- Pierces foil, reaches to the bottom of 100 mm tubes, and draws and delivers the sample.
- Datum: the floor of the hose port in the hub at its top, to which it is welded. A guide, bored 3.1 mm, ends 185.9 mm below. From there the needle must stand out 100 mm, free all round.
- A steel sleeve, bored 2.5 mm and 3 mm outside, is glued round the needle from 15.9 to 180.9 mm below the datum. It stiffens the needle above the guide, and a magnet pulls on it to stir.
- Load: 10 N at the tip to pierce; the drive can push with up to 32 N if the tip strikes something hard.
- Liquid: serum and water-based reagents at up to 2 bar; passage at least 0.8 mm.
- It must conduct, as it also senses the liquid's surface.
- 300 a year, and spares.

A stall of 32 N must not buckle the 100 mm that stand free, and this sets the diameter. 316 tube of 2.4 x 1.0 mm has I = 1.58 mm⁴. Held fast at the guide it would buckle at π²EI/(2L)² = 75 N. The guide is loose, so the needle also bends above it, where the sleeve stiffens it. With the sleeve glued on I count on about 55 N, still to be tested. In the same ratio a 2 mm tube gives 26 N, too little.

The 1 mm bore exceeds the 0.8 mm asked for. 316 conducts, welds and resists the reagents.

I saw the tube to 285.9 mm, so it reaches from the port's floor to the tip without a joint. The point is ground as a cone on the axis, from 2.4 mm down to 1.4 mm over 20 mm. A slanted cut would push the tip sideways in the foil; a cone goes straight. A ring 0.2 mm thick remains at the end. The needle is passivated after welding.

The part in CadQuery (millimetres):

```python
"""Needle. Its tip is at z = 0; the brief's datum, the port's floor, is at its top end, z = 285.9."""

import cadquery as cq

SADDLE_X = (-34, -13)
HOLDER_END = 68
TUBE_L = 89
NEEDLE_D, NEEDLE_BORE, NEEDLE_OUT, NEEDLE_POINT = 2.4, 1, 100, (1.4, 20)
INSULATOR_NECK = (9.5, 9)
INSULATOR_HEX = (10, 3)
INSULATOR_TOP = INSULATOR_NECK[1] + INSULATOR_HEX[1]
INSERT_FLANGE = (8.5, 1)
HUB_BODY = (10, 9)
TAG_T = 0.3
TAG_X = HOLDER_END + INSULATOR_TOP + INSERT_FLANGE[1]
PORT_DEPTH = 6.4
HUB_PORT_X = TAG_X + TAG_T + HUB_BODY[1]
NEEDLE_X = (SADDLE_X[1] - TUBE_L - NEEDLE_OUT, HUB_PORT_X - PORT_DEPTH)


def turned(profile):
    """A solid about z from its half section, as (diameter, z)."""
    return (
        cq.Workplane("XZ")
        .polyline([(d / 2, z) for d, z in profile])
        .close()
        .revolve(360, (0, 0), (0, 1))
    )


length, (tip, cone) = NEEDLE_X[1] - NEEDLE_X[0], NEEDLE_POINT

result = turned([(NEEDLE_BORE, 0), (tip, 0), (NEEDLE_D, cone), (NEEDLE_D, length), (NEEDLE_BORE, length)])
```
